Guests look straight at a robot's cocktail shaker, so its frame and lid actuator need a smart outer skin that wipes clean. Datum: the cup's axis and the bottom plate's underside.

- Two plates, at 0 to 6 and 114 to 120 mm height, share one outline: a half circle of 49 mm radius in front, then straight sides 98 mm apart, running back.
- A back plate, 98 mm wide and 120 mm high, stands from 88 to 96 mm behind the axis.
- M3 threads in both straight sides of both plates, 42 mm behind the axis, at heights of 3 and 117 mm.
- The cup's lip, 101 mm across, stands 1 mm over the top plate. Drink that drips from it must fall clear of the skin.
- It is shaken hard, and its mass counts against the arm's payload.
- 300 a year.

The plates already have the shape, so the skin is one sheet wrapped round them in a U, with no seam in front. Stainless 304 stands drink and cleaners. It is laser-cut from polished sheet and rolled to 49 mm inside radius.

The lip limits the thickness. It reaches 50.5 mm from the axis and the skin begins at 49 mm. A 1 mm wall leaves 0.5 mm of overhang, and none from √(50.5² − 50²) = 7 mm behind the axis, where the straight sides pass outside the round lip. That is too little: a hanging drop is some 4.5 mm wide, so it touches the skin and runs down it. A thinner wall is no cure, as the plates themselves lie only 1.5 mm inside the lip. The cup's designer is therefore asked for a lip 107 mm across, and until the cup has it, the skin misses this need. The wider lip reaches 53.5 mm from the axis and overhangs by 3.5 mm, more than half a drop. It stays 3.5 mm clear of the lid actuator's rod, which begins 57 mm behind the axis. From √(53.5² − 52.25²) = 11 mm behind the axis a drop still touches the skin, and from 19 mm it lands on the frame. A level pour over the side can wet the lip that far back, so the drink must be poured over the front, or over the side with the shaker's front 20° down: it then leaves the lip some 53.5 × sin 20° = 18 mm in front of the axis. The sheet weighs 0.348 × 0.12 × 0.001 m³ × 7,900 = 0.33 kg.

The sides run back 96 mm and hide the edges of the back plate. The height is 120 mm, flush with both plates, which keeps the lip free. Four 3.4 mm holes take M3 screws into the plates' edges. They lie 3 mm from the sheet's edge, which leaves a narrow but sufficient 1.3 mm of metal.

The model, in FreeCAD:

```python
"""Shroud. It lies on one side: that side's outer face is z = 0, its rear edge x = 0, and the height runs along y. The cup's axis is at x = 96, z = 50."""

import FreeCAD as App
import Part
from FreeCAD import Vector

CLEARANCE = {3: 3.4, 4: 4.5, 5: 5.5, 6: 6.6, 8: 9, 10: 11, 14: 15.5}
SHAKER_BACK = -154
SHAKER_Z = (-65, 55)
SHAKER_R = 49
CUP_Y = -250
DECK_T = 6
SKIN = 1
SHROUD_SCREW_Y = -208


def shroud():
    side, high = SHAKER_BACK - CUP_Y, SHAKER_Z[1] - SHAKER_Z[0]
    outer = SHAKER_R + SKIN
    top = 2 * outer
    screw = SHAKER_BACK - SHROUD_SCREW_Y

    a, b = Vector(0, 0, 0), Vector(side, 0, 0)
    c, d = Vector(side, 0, top), Vector(0, 0, top)
    e, f = Vector(0, 0, top - SKIN), Vector(side, 0, top - SKIN)
    g, h = Vector(side, 0, SKIN), Vector(0, 0, SKIN)
    profile = Part.Wire([
        Part.makeLine(a, b),
        Part.Arc(b, Vector(side + outer, 0, outer), c).toShape(),
        Part.makeLine(c, d),
        Part.makeLine(d, e),
        Part.makeLine(e, f),
        Part.Arc(f, Vector(side + SHAKER_R, 0, outer), g).toShape(),
        Part.makeLine(g, h),
        Part.makeLine(h, a),
    ])
    sheet = Part.Face(profile).extrude(Vector(0, high, 0))

    holes = [
        Part.makeCylinder(CLEARANCE[3] / 2, top + 2, Vector(screw, y, -1))
        for y in (DECK_T / 2, high - DECK_T / 2)
    ]
    return sheet.cut(holes)


result = shroud()
Part.show(result)
```
